- Four of these join a mower's floating shell to its chassis posts: 80,000 a year.
- Datum: the centre of a 10 mm steel ball on top of the post, z up. The ball's neck below is about 6.5 mm thick.
- The shell has a tube round the ball. Its mouth is 6 mm below the centre and its shoulder 7 mm above. The bore narrows from 15.0 mm at the mouth to 14.75 mm at the shoulder.
- The ball must snap in by hand from below, and let go when the shell is pulled off for service.
- Each joint carries about 4 N of shell weight, and tilts a little when the shell is bumped.
- Outdoors, wet, 0 to 50 °C.

A ball that snaps in and out by hand, and may tilt, suits a soft cup better than a rigid one with slots. EPDM stands weather and ozone, and is pressed in a simple two-part mould; the core's ball is stripped out through the mouth.

The throat is 8.8 mm wide, so the 10 mm ball stretches it by 1.2 mm on its way through. Below the throat the mouth flares to 11.2 mm and finds the ball by itself. Round the ball's middle the wall is 2.4 mm thick.

The weight rests on the upper part of the hollow, between radii of 3.6 and 5 mm: 4 N on 38 mm² is 0.1 N/mm², too little to squash the rubber. A hole through the top lets air out as the ball enters. The outside tapers with the tube and leaves 0.1 mm across for adhesive.

The part in CadQuery (millimetres):

```python
"""Post socket. The rubber socket that snaps over a post's ball, centred on the ball."""

import cadquery as cq

BALL_D = 10
SOCKET_D = 15
SOCKET_H = 13

r = SOCKET_D / 2 - 0.05
socket = (
    cq.Workplane("XZ")
    .polyline([(5.6, 7 - SOCKET_H), (r, 7 - SOCKET_H), (r - 0.125, 6.7), (r - 0.4, 7), (5, 7), (3.6, 4.4), (3.6, 0), (4.4, -2), (4.4, -3.4)])
    .close()
    .revolve(360, (0, 0, 0), (0, 1, 0))
    .cut(cq.Workplane("XY").sphere(BALL_D / 2))
)

result = socket
```
